Twenty of these links a year join the landing legs of a light aircraft to its belly. Each spans two parallel pins 546.3 mm apart; at both ends it sits in a fork 52 mm wide, turns a few degrees on a clamped sleeve of 15.7 mm outside diameter, and has a 0.8 mm plastic washer on each side. The belly pin can slide 5 mm inward, so a landing does not squeeze the link, and its worst load is a pull of about 1.5 kN if it alone holds the hanging leg at 2 g; mud and rain reach it, so a rubber plug that reaches 7 mm in closes each end.

The fork's width picks the stock. A box section 50 mm wide with two 0.8 mm washers fills 51.6 of the 52 mm and leaves 0.4 mm of play, so the link turns freely without rattling far. Standard 50 x 25 x 2 tube in 6061-T6 needs only sawing to length and two holes.

Each hole is 16 mm, drilled in line through both walls, which gives 0.3 mm over the sleeve. The two walls stand 46 mm apart, 50 mm over their outer faces, so they hold the link square on its pin. The tube runs 16 mm past each hole centre, 578 mm in all, and keeps 8 mm of metal beyond the hole.

Strength is not the limit. The pull bears on the walls with 1,500 / (2 x 16 x 2) = 23 MPa, and the section beside a hole sees about 7 MPa.

The model, in FreeCAD:

```python
"""Leg link. Rides on two sleeves, between plastic washers that leave 0.4 of play in its forks."""

from math import hypot
import FreeCAD as App
import Part
from FreeCAD import Vector

LINK_PIVOT = (167, 386)
LINK_END = (690, 228)
SLEEVE_D = 16
LINK_H = 25
LINK_W = 50
LINK_WALL = 2
LINK_R = 3
Z = Vector(0, 0, 1)


def span(a, b):
    return hypot(b[0] - a[0], b[1] - a[1])


def bores(holes):
    """Cutters for a list of (mouth, way in, diameter, depth)."""
    return [Part.makeCylinder(d / 2, depth, Vector(*mouth), way) for mouth, way, d, depth in holes]


LINK_L = span(LINK_PIVOT, LINK_END)
LINK_PAST = 16
LINK_HOLES = [((s, 0, LINK_W), -Z, SLEEVE_D, LINK_W) for s in (0, LINK_L)]


def rounded_bar(inset):
    """The link's full-length bar, set in from its outside, with its long edges rounded."""
    length = LINK_L + 2 * LINK_PAST
    corner = Vector(-LINK_PAST, -LINK_H / 2 + inset, inset)
    bar = Part.makeBox(length, LINK_H - 2 * inset, LINK_W - 2 * inset, corner)
    long_edges = [e for e in bar.Edges if e.BoundBox.XLength > length / 2]
    return bar.makeFillet(LINK_R - inset, long_edges)


piece = rounded_bar(0).cut(rounded_bar(LINK_WALL))
result = piece.cut(bores(LINK_HOLES))
Part.show(result)
```
